We need insulation for two earthed M8 bolts that clamp a stack of three live bars at 480 V. Heights are from the face of the steel pan at the stack's rear. The bolt's square neck ends at 2.5 mm. Live metal surrounds the bolt at several levels between 29 and 101 mm. The moulded insulators round the bolt have bores of at least 12.4 mm. At 107.5 mm a moulded lip narrows the bore to 9.5.

The stack's length can vary by about 2 mm either way from piece to piece. The bolt's clamping force must go through the bars and never through your part. Parts may get warm beside the bars. Two per panel, 4,000 a year.

The part is a loose tube that must be long enough to insulate, yet too short to be clamped. The space from neck to lip is 105 mm. I make the tube 102.5, so 2.5 mm of end room remains, more than the 2 mm by which the stack may come out short.

Pushed right back, the tube still ends at 105 mm, 4 past the front bar. Pushed forward, it starts at 5 mm, far behind the rear bar. It can't escape, because its 12 mm outside won't pass the 9.5 mm lip.

The bore is 8.5 mm, which slides over the bolt and leaves a wall of 1.75. Filament-wound glass tube is stiff and keeps its strength when warm. It comes as stock, so the only work is a square saw cut at each end.

The part in CadQuery (millimetres):

```python
"""Stack sleeve. Its rear end is z = 0, which lies 2.5 mm in front of the pan's face when the tube rests on the bolt's neck."""

import cadquery as cq

PLATE = 2.5  # pan and what stands on it
BAR_T = 6
BAR_PITCH = 33
BAR_H = [29 + BAR_PITCH * k for k in range(3)]
STACK_BOLT = 8
STACK_SLEEVE = 12
SLEEVE_PLAY = 0.5
SLEEVE_END_ROOM = 2.5  # between the bolt's neck and the front insulator, so that a stack nut clamps the bars and never the sleeve
FRONT_SPINE = 6
FRONT_T = 6
FRONT_RELIEF = 3
FRONT_LIP = 2.5
FRONT_BED = FRONT_SPINE + FRONT_T - FRONT_RELIEF  # from the front bar to the front of the moulded lip
CHANNEL_H = BAR_H[2] + BAR_T + FRONT_BED

outside = STACK_SLEEVE
bolt = STACK_BOLT
long = CHANNEL_H - FRONT_LIP - SLEEVE_END_ROOM - PLATE

tube = (
    cq.Workplane("XY")
    .circle(outside / 2)
    .circle((bolt + SLEEVE_PLAY) / 2)
    .extrude(long)
)

result = tube
```
